A crate, 400 x 400 mm and 18 kg with its goods, stands on this plate, in a tray with an upright at either side. Measured from the tray's middle and its floor, two bearers carry the plate at 15 mm height, with M4 threads 221 mm to the side and 200 mm fore and aft. Rubber rests, 15 mm high, can stand at 150 mm fore and aft on the middle line. The uprights are 240 mm to either side. The tray's rim is 50 mm high, its inner face 278 mm fore and aft. The tray is 560 mm square outside, with 55 mm cut off each corner at 45 degrees, and the rim follows these cuts. A lamp is fixed inside the front rim, up to 168 mm to either side, reaching 40 mm high and 13 mm inward, with a lead dropping behind it; the crate must not strike it. The plate must come out past the uprights for cleaning. Make 300 a year.

The plate must carry the crate, guard the lamp and still lift out. One sheet of 2 mm aluminium 5052, laser-cut, folded and powder-coated, does all three.

It is 470 mm wide, so it slides out between the uprights once four screws are undone. Fore and aft it ends at least 1 mm short of the rim. Between the screw lines it spans 442 mm, which is long for 2 mm sheet; the two rubber rests under the middle halve that.

At the front, over a width of 360 mm, the sheet rises and turns forward into a hood. The hood's underside is 43 mm above the tray's floor, 3 mm over the lamp, and its upright part stands 252 mm from the middle, which leaves room for the lead. At the back a lip turns down to the tray's floor and supports that edge when a crate is pushed in.

The part in build123d (millimetres):

```python
"""Load plate. The crate's floor. It slides out between the uprights; its front edge is folded into a hood over the light bar.
The front is toward -y. z = 0 is the underside of the tray's 2 mm floor, so heights here are 2 more than those measured from the floor's top."""

import math
from itertools import pairwise
from build123d import *

HALF, CHAMFER = 280, 55
SEAM = 0.5
SKIN = 2
CLEAR = {3: 3.4, 4: 4.5, 5: 5.5, 6: 6.6, 8: 9}
SIDES = (1, -1)


def corners(x, y, about=(0, 0)):
    return [(about[0] + i * x, about[1] + j * y) for j in SIDES for i in SIDES]


FRAME_HALF = HALF - 2 * SKIN
SADDLE_T = 8
TUBE_H = 15
TUBE_X = 221
TUBE_SCREW_Y = 200
PLATE_SCREWS = corners(TUBE_X, TUBE_SCREW_Y)
LOAD_W, LOAD_Z = 470, SKIN + TUBE_H
HOOD_Y, HOOD_HALF, HOOD_Z = -252, 180, 45


def level(z):
    return Plane.XY.offset(z)


def octagon(inset=0):
    """The tray's plan, anticlockwise from the left end of the front face."""
    half = HALF - inset
    flat = HALF - CHAMFER - inset * math.tan(math.pi / 8)
    return [(-flat, -half), (flat, -half), (half, -flat), (half, flat), (flat, half), (-flat, half), (-half, flat), (-half, -flat)]


def folded(plane, points, t):
    """Section of a folded sheet: one face runs through the points, and the metal lies to their left."""
    near = [Vector(*p) for p in points]
    lefts = [Vector(0, 0, 1).cross(b - a).normalized() for a, b in pairwise(near)]
    turns = list(pairwise(lefts))
    far = [near[0] + lefts[0] * t, *(p + (m + n) * (t / (1 + m.dot(n))) for p, (m, n) in zip(near[1:], turns)), near[-1] + lefts[-1] * t]
    with BuildSketch(plane) as section:
        Polygon(*((p.X, p.Y) for p in near + far[::-1]), align=None)
        for p, q, (m, n) in zip(near[1:], far[1:], turns):
            outside, inside = (p, q) if m.cross(n).Z > 0 else (q, p)
            fillet(section.vertices().sort_by_distance(outside)[0], 2 * t)
            fillet(section.vertices().sort_by_distance(inside)[0], t)
    return section.sketch


def flange(a, b, out, up, height, relief=SEAM, mitre=0, t=SKIN):
    """Folds the sheet's edge a-b, on its outer face, square toward up; out is the way in which the sheet ran on."""
    run = (Vector(b) - Vector(a)).normalized()
    a, b, out, up = Vector(a) + run * relief, Vector(b) - run * relief, Vector(out), Vector(up)
    revolve(Face(Wire.make_polygon([a, b, b + up * t, a + up * t])), Axis(a + up * 2 * t, out.cross(up)), 90)
    root, leg = (out + up) * 2 * t, height - 2 * t
    taper = run * leg * math.tan(math.radians(mitre))
    extrude(Face(Wire.make_polygon([a + root, b + root, b + root + up * leg - taper, a + root + up * leg + taper])), t, dir=-out)


def rim(edges, z, way, height):
    """Flanges, up or down, on edges of a level sheet that run anticlockwise."""
    for a, b in edges:
        flange((*a, z), (*b, z), (Vector(*b) - Vector(*a)).cross(Vector(0, 0, 1)).normalized(), (0, 0, way), height)


def holes(plane, spots, diameter, reach=SADDLE_T):
    """Round holes, reach to both sides of the plane."""
    with BuildSketch(plane) as cut:
        with Locations(*spots):
            Circle(diameter / 2)
    extrude(cut.sketch, reach, both=True, mode=Mode.SUBTRACT)


root, lip = HOOD_Y + 2 * SKIN, FRAME_HALF - 8
with BuildPart() as p:
    with BuildSketch(level(LOAD_Z)):
        Polygon(*octagon(SKIN + 1.5), align=None)
        Rectangle(LOAD_W, 2 * HALF, mode=Mode.INTERSECT)
        with Locations((0, root - 50), (0, lip + 50)):
            Rectangle(2 * HOOD_HALF + 6, 100, mode=Mode.SUBTRACT)
    extrude(amount=SKIN)
    extrude(folded(Plane.YZ, [(SKIN + 1 - HALF, HOOD_Z), (HOOD_Y, HOOD_Z), (HOOD_Y, LOAD_Z), (root + 5, LOAD_Z)], SKIN), HOOD_HALF, both=True)
    rim([((HOOD_HALF, lip), (-HOOD_HALF, lip))], LOAD_Z + SKIN, -1, LOAD_Z)
    holes(level(LOAD_Z), PLATE_SCREWS, CLEAR[4])

result = p.part
```
